Four buckles on the sides of a delivery box take the straps that pass under it. Each needs a short tie that hangs it on the box's side pocket. From the buckle's strap bar, which takes webbing 25 mm wide, the pocket's top edge is 65 mm straight up. A loaded box of 42 kg that jolts upward at half a g pulls with 206 N, shared by the two buckles of one strap, so one tie sees 103 N. It works in rain. At four a box, 400 are needed a year.

Webbing 25 mm wide fills the buckle's bar, and at 1.2 mm thick it sees 103 N / 30 mm² = 3.4 MPa. The seam matters more than the tape, so the tab runs the whole 65 mm up to the pocket's top edge. That gives the stitching a long field and spreads the pull over the cloth.

At the bar it turns on a 2.8 mm inner radius and comes back over itself, with a 10 mm lap that the same seam can catch. The cut length is about 97 mm. The laser cuts it flat and seals both ends, which would otherwise fray in the wet.

CAD program (build123d, mm):

```python
"""Buckle tab. x runs up the pocket from the buckle's bar, and z points outward from the pocket's face."""

import math
from collections import namedtuple
from build123d import *

Band = namedtuple("Band", "width t behind ahead edges", defaults=[None])
Buckle = namedtuple("Buckle", "strap w h length socket slot bar wall mouth loop socket_slots")
WEB_W = 25
WEB_T = 1.2
LAP_GAP = 0.1
BUCKLE_25 = Buckle(25, 31, 8, 49, 31, 3.5, 3.2, 1.4, 6, 2.8, 1)
POCKET_TOP = 238
BOX_BUCKLE_Z = 150


def sin(angle):
    return math.sin(math.radians(angle))


def cos(angle):
    return math.cos(math.radians(angle))


def pivot(move, t):
    kind, angle, radius, skew = (*move, 0)[:4]
    way = math.copysign(1, angle)
    if kind == "turn":
        return Axis((0, way * radius, 0), (0, 0, way))
    return Axis((0, 0, radius + t if angle > 0 else -radius), (way * sin(skew), -way * cos(skew), 0))


def along(moves, t):
    """Where a band has got to after these moves."""
    place = Location()
    for move in moves:
        if move[0] == "run":
            place = place * Pos(move[1], 0, 0)
        else:
            axis, skew = pivot(move, t), sum(move[3:])
            climb = math.radians(move[1]) * (move[2] + t / 2) * sin(skew) / cos(skew)
            place = place * Location(axis.position + axis.direction * climb, axis.direction, abs(move[1])) * Location(-axis.position)
    return place


def fold_flat(bar_r, lap, gap=LAP_GAP, slope=35, ease=2):
    """Round a bar and back onto the straight band."""
    drop = bar_r * (1 + cos(slope)) - gap - (ease + WEB_T) * (1 - cos(slope))
    return [("bend", 180 + slope, bar_r), ("run", drop / sin(slope)), ("bend", -slope, ease), ("run", lap)]


def bar_span(buckle):
    """From a closed buckle's middle to each strap bar."""
    return (buckle.length - buckle.bar) / 2


def buckle_tab_band():
    return Band(WEB_W, WEB_T, fold_flat(BUCKLE_25.loop, 10), [("run", POCKET_TOP - BOX_BUCKLE_Z - bar_span(BUCKLE_25))])


band = buckle_tab_band()

moves, place = band.behind[::-1] + band.ahead, along(band.behind[::-1], band.t).inverse()
edges = band.edges or [(-band.width / 2, band.width / 2)] * (len(moves) + 1)
with BuildPart() as strip:
    for move, first, last in zip(moves, edges, edges[1:]):
        plain = first == last and len(move) < 4
        for share in (0,) if plain else (0, 0.25, 0.5, 0.75, 1):
            low, high = (a + (b - a) * share for a, b in zip(first, last))
            there = place * along([(move[0], move[1] * share, *move[2:])] if share else [], band.t)
            with BuildSketch(Plane(there * Plane.YZ.location)):
                with Locations(((low + high) / 2, band.t / 2)):
                    Rectangle(high - low, band.t)
        if not plain:
            loft()
        elif move[0] == "run":
            extrude(amount=move[1])
        else:
            revolve(axis=pivot(move, band.t).located(place), revolution_arc=abs(move[1]))
        place = place * along([move], band.t)

result = strip.part
```
